- Connects a carousel's top plate to the turning gear ring of its slewing bearing.
- Levels from the floor, radii from the carousel's axis. Top plate: underside at 600, with a hole of 900 mm diameter. Gear ring: top at 549, twenty M12 clearance holes on a 994 circle from 0°, screws from below.
- Keep clear of the bearing's fixed ring, which reaches radius 472, and of the tooth roots at 520. A pinion guard stands from radius 538 outward, up to level 558.
- Loads: 2.2 kN m of turning torque at peak, and 1.5 kN m of tilt from one door.
- Sixty a year, for a painted frame in a spray booth.

The height is given, 51 mm from gear ring to plate; the choice is how to fill it. Cut from thick plate, a ring this size would leave some 85 % of its disc as scrap. I roll S235 flat bar to a hoop instead and weld it under the top plate.

A section 40 mm wide, centred on the screw circle, runs from radius 477 to 517. It stays 5 mm off the fixed ring, 3 mm inside the tooth roots and well clear of the guard, with 14 mm of metal either side of each M12.

The screws have little to do: tilt pulls each with 4 x 1,500 / (20 x 0.994) = 300 N, and torque shears it with about 220 N. Threads 25 mm deep are two diameters and stay blind. The lower face is machined after welding, because the bearing needs a flat seat, and the holes are drilled and tapped after that.

The part in build123d (millimetres):

```python
"""Hub ring. Rolled from flat bar and welded under the carousel's top plate."""

import math
from bisect import bisect
from itertools import accumulate
from typing import NamedTuple
from build123d import *

DRAFT = 1.5
PITCH = {3: 0.5, 4: 0.7, 5: 0.8, 6: 1, 8: 1.25, 10: 1.5, 12: 1.75, 16: 2, 20: 2.5}
TAP_DRILL = {3: 2.5, 4: 3.3, 5: 4.2, 6: 5, 8: 6.8, 10: 8.5, 12: 10.2, 16: 14, 20: 17.5}
ADD = Mode.ADD
CUT = Mode.SUBTRACT


def point(way, level, at=(0, 0)):
    across = list(at)
    across.insert("XYZ".index(way[-1]), level)
    return Vector(*across)


def sign(way):
    return -1 if way[0] == "-" else 1


def facing(way, level, at=(0, 0)):
    return Plane(point(way, level, at), x_dir=point(way, 0, (1, 0)), z_dir=point(way, sign(way)))


def polar(r, angle, at=(0, 0)):
    return at[0] + r * math.cos(math.radians(angle)), at[1] + r * math.sin(math.radians(angle))


def circle_of(d, count, first=0, at=(0, 0)):
    return [polar(d / 2, first + 360 * k / count, at) for k in range(count)]


def span(u0, v0, u1, v1):
    return [(u0, v0), (u1, v0), (u1, v1), (u0, v1)]


def figure(plane, spots, r=0):
    """A sketch through spots in the plane's own coordinates; a spot's third number is its corner radius."""
    with BuildSketch(plane) as sketch:
        with BuildLine():
            Polyline([spot[:2] for spot in spots], close=True)
        make_face()
        for spot in spots:
            if radius := spot[2] if len(spot) > 2 else r:
                fillet(sketch.vertices().sort_by_distance((*spot[:2], 0))[0], radius)
    return sketch.sketch


def turned(axis, section, at=(0, 0), mode=ADD):
    """Revolves a section of (radius, level) or (radius, level, corner radius) about the axis through at."""
    across, along = point(axis, 0, (1, 0)), point(axis, 1)
    plane = Plane(point(axis, 0, at), x_dir=across, z_dir=across.cross(along))
    return revolve(figure(plane, section), Axis(plane.origin, along), mode=mode)


def disc(axis, start, end, d, at=(0, 0), bore=0, mode=ADD):
    return turned(axis, span(bore / 2, start, d / 2, end), at, mode)


def plug(way, level, at, section):
    """The room that a round cut takes; section is (radius, depth below level)."""
    plane = facing(way, level, at)
    wire = Wire.make_polygon([plane.from_local_coords((r, 0, -depth)) for r, depth in [(0, section[0][1]), *section, (0, section[-1][1])]])
    return Solid.revolve(Face(wire), 360, Axis(plane.origin, plane.z_dir))


class Holes(NamedTuple):
    """kind: drill, sink (a counterbore), ream, or tap (d and depth are the thread's)."""
    way: str
    level: float
    spots: list
    d: float
    depth: float
    kind: str = "drill"
    fine: float = 0  # a fine thread's pitch
    passage: float = 0  # how far the tap drill goes on, if it opens a way

    def drilled(self):
        if self.kind == "tap":
            return self.d - self.fine if self.fine else TAP_DRILL[self.d], self.passage or self.depth + 3 * (self.fine or PITCH[self.d])
        return self.d - 0.2 * (self.kind == "ream"), self.depth

    def room(self):
        core, deep = self.drilled()
        section = [(self.d / 2, 0), (self.d / 2, self.depth)] + [(core / 2, self.depth), (core / 2, deep)] * (deep > self.depth)
        return [plug(self.way, self.level, spot, section) for spot in self.spots]


def tapped(way, level, spots, size, depth):
    return Holes(way, level, spots, size, depth, "tap")


def machine(*cuts):
    add([room for cut in cuts for room in cut.room()], mode=CUT)


def section(z, y0, y1, half, n):
    """A link's outline across Z: y0 to y1 wide, half each way along X, as full as n (2 an ellipse, 6 nearly square), drafted from x = 0."""
    y, wide, edges = (y0 + y1) / 2, (y1 - y0) / 2, []
    for high in (half, -half):
        lean = math.tan(math.radians(DRAFT)) * half
        turns = [k * math.pi / 400 for k in range(401)]
        rise = [abs(math.sin(t)) ** (2 / n) if 0 < k < 400 else 0 for k, t in enumerate(turns)]
        fine = [Vector(high * r, y + (wide - lean * r) * math.copysign(abs(math.cos(t)) ** (2 / n), math.cos(t)), z) for t, r in zip(turns, rise)]
        run = [0, *accumulate((b - a).length for a, b in zip(fine, fine[1:]))]
        spots = [(bisect(run, s := run[-1] * k / 16) - 1, s) for k in range(1, 16)]
        points = [fine[0], *(fine[i] + (fine[i + 1] - fine[i]) * ((s - run[i]) / (run[i + 1] - run[i])) for i, s in spots), fine[-1]]
        ways = [Vector(way * high, -lean, 0).normalized() * (run[-1] / 16) for way in (1, -1)]
        edges.append(Edge.make_spline(points, ways, parameters=list(range(17)), scale=False))
    return Wire(edges)


PLATE = 20
OUTER_SPOTS = circle_of(994, 20)
RING_TOP = 620
RING_UNDER, HUB_RING = RING_TOP - PLATE, (40, 51)
HUB_RING_CUTS = [tapped("-Z", RING_UNDER - HUB_RING[1], OUTER_SPOTS, 12, 25)]

middle = math.hypot(*OUTER_SPOTS[0])
with BuildPart() as ring:
    disc("Z", RING_UNDER - HUB_RING[1], RING_UNDER, 2 * middle + HUB_RING[0], bore=2 * middle - HUB_RING[0])
    machine(*HUB_RING_CUTS)

result = ring.part
```
